- Closes the top of a sheet-metal tower and carries the bearing ring of a turning head.
- Datum: the head's axis, at the tower's upper edge; front toward -y.
- Tower: 1.9 mm aluminium walls, inner corners at (±133, -78.5), (±133, -60) and (±46.4, 90), bent with a 2 mm inner radius. Going up, the front leans back by 6.9 degrees and the rear wall by 3.4. All walls behind y = 16 belong to a screwed-on cover, which must come off.
- Ring: 144 mm flange on top, 96 mm spigot reaching down through the part. M4 screws on a 126 mm circle, at -30, 60, 150 and 240 degrees from +x.
- Midway between these, four more M4 screws go on down to pillars for the head's motor.
- Load: 90 N of weight, 10 N m of tilting and 6.5 N m of twist.
- The ring must come off again.
- 15 a year.

A flat plate is enough, laser-cut from 4.76 mm 5052, the alloy that welds well to sheet walls. It is welded to the tower's fixed walls only, ahead of y = 16, ground flush and coated with them. Behind that it stays unwelded, so that the cover comes off.

The ring's screws set the thickness. 4.76 mm gives M4 almost seven threads, so the ring bolts on from above with no nuts inside the tower. The load is small: 10 N m across the 126 mm circle is about 80 N on a screw.

The walls lean, but a laser cuts square. The outline therefore follows the narrowest section within the plate's thickness. That leaves at most 0.6 mm at the front for the weld to fill. Its corners have a 3 mm radius, to clear the bends.

The bore is 96.6 mm, 0.6 wider than the spigot. The four pillar screws get plain 4.8 mm holes.

CAD program (build123d, mm):

```python
"""Tower top."""

import math
from build123d import *

def sin(degrees):
    return math.sin(math.radians(degrees))


def cos(degrees):
    return math.cos(math.radians(degrees))


def tan(degrees):
    return math.tan(math.radians(degrees))


DOWN = (0, 0, -1)
PITCH = {2.5: 0.45, 3: 0.5, 4: 0.7, 5: 0.8, 6: 1, 8: 1.25, 10: 1.5}
DECK_TOP = 520
TOWER_TOP = 1184
TOWER_HALF = 133
TOWER_BEND = 2
TOWER_PLATE_T = 4.76
TOWER_FACET = 30
TOWER_FRONT = (-158.5, -78.5)
TOWER_RETURN = (-120, -60)
TOWER_REAR = (50, 90)
RING_PILOT = 96
RING_PCD = 126
PAN_HEADING = -30
PILLAR_ANGLES, RING_ANGLES = (45, 135, 225, 315), (0, 90, 180, 270)
HOLE_TABLE = []  # every machined hole, as a drawing lists them


def aim(point, direction):
    """A place whose z axis lies along the direction."""
    return Plane(point, z_dir=direction).location


def point(frame, *xyz):
    return (frame * Pos(Vector(*xyz))).position


def level(points, z, frame=Location()):
    return [point(frame, x, y, z) for x, y in points]


def circle(diameter, angles):
    return [(diameter / 2 * cos(a), diameter / 2 * sin(a)) for a in angles]


def hole(kind, points, along, d, depth, blind, sink):
    along = Vector(along).normalized()
    HOLE_TABLE.extend(dict(kind=kind, at=Vector(p), along=along, d=d, depth=depth, blind=blind, sink=sink) for p in points)
    outline = [(0, 0), (sink / 2, 0), (d / 2, (sink - d) / 2)] if sink else [(0, 0), (d / 2, 0)]
    outline.append((d / 2, depth))
    if kind == "tap" and blind:
        core = (d - PITCH[d]) / 2
        outline += [(core, depth), (core, depth + 2 * PITCH[d])]
    if kind == "ream" and blind:
        outline += [(d / 2 - 0.1, depth), (d / 2 - 0.1, depth + 0.6)]
    outline.append((0, outline[-1][1]))
    tool = Solid.revolve(Face(Wire.make_polygon([(r, 0, z) for r, z in outline])), 360, Axis.Z)
    add([aim(p, along) * tool for p in points], mode=Mode.SUBTRACT)


def tap(points, along, size, depth, blind=False):
    hole("tap", points, along, size, depth, blind, 0)


def outline(*points):
    """A flat face through (u, v) corners; (u, v, radius) is reached by an arc, which turns left if the radius is positive."""
    edges = []
    for a, b in zip(points, (*points[1:], points[0])):
        start, end = Vector(*a[:2]), Vector(*b[:2])
        if len(b) == 2:
            edges.append(Edge.make_line(start, end))
            continue
        chord = end - start
        rise = math.copysign(abs(b[2]) - math.sqrt(max(b[2] ** 2 - chord.length ** 2 / 4, 0)), b[2])
        edges.append(Edge.make_three_point_arc(start, (start + end) / 2 + Vector(chord.Y, -chord.X).normalized() * rise, end))
    face = Face(Wire(edges))
    return face if face.normal_at().Z > 0 else -face


def backward(points, mirrored=False):
    """The same corners and arcs from the other end, or their mirror image across u = 0."""
    hand, out = -1 if mirrored else 1, []
    for here, before in zip(points[::-1], [(), *points[::-1]]):
        out.append((hand * here[0], here[1], *(-hand * r for r in before[2:])))
    return out


def tower_edge(which, side, z):
    """A point on one of the tower's long edges."""
    share = (z - DECK_TOP) / (TOWER_TOP - DECK_TOP)
    y, turn = (ends[0] + (ends[1] - ends[0]) * share for ends in (which, TOWER_RETURN))
    return (side * (TOWER_HALF - max(y - turn, 0) * tan(TOWER_FACET)), y, z)


def tower_plate(z):
    """The outline of a level plate that fits inside the leaning walls."""
    right = [tower_edge(TOWER_FRONT, 1, z + TOWER_PLATE_T)[:2], tower_edge(TOWER_RETURN, 1, z)[:2], tower_edge(TOWER_REAR, 1, z)[:2]]
    face = outline(*right, *backward(right, mirrored=True))
    return face.fillet_2d(TOWER_BEND + 1, face.vertices())


turn = Rot(0, 0, PAN_HEADING)
with BuildPart() as top:
    with BuildSketch():
        add(tower_plate(TOWER_TOP - TOWER_PLATE_T))
        Circle(RING_PILOT / 2 + 0.3, mode=Mode.SUBTRACT)
        with Locations(*level(circle(RING_PCD, PILLAR_ANGLES), 0, turn)):
            Circle(2.4, mode=Mode.SUBTRACT)
    extrude(amount=-TOWER_PLATE_T)
    tap(level(circle(RING_PCD, RING_ANGLES), 0, turn), DOWN, 4, TOWER_PLATE_T)

result = top.part
```
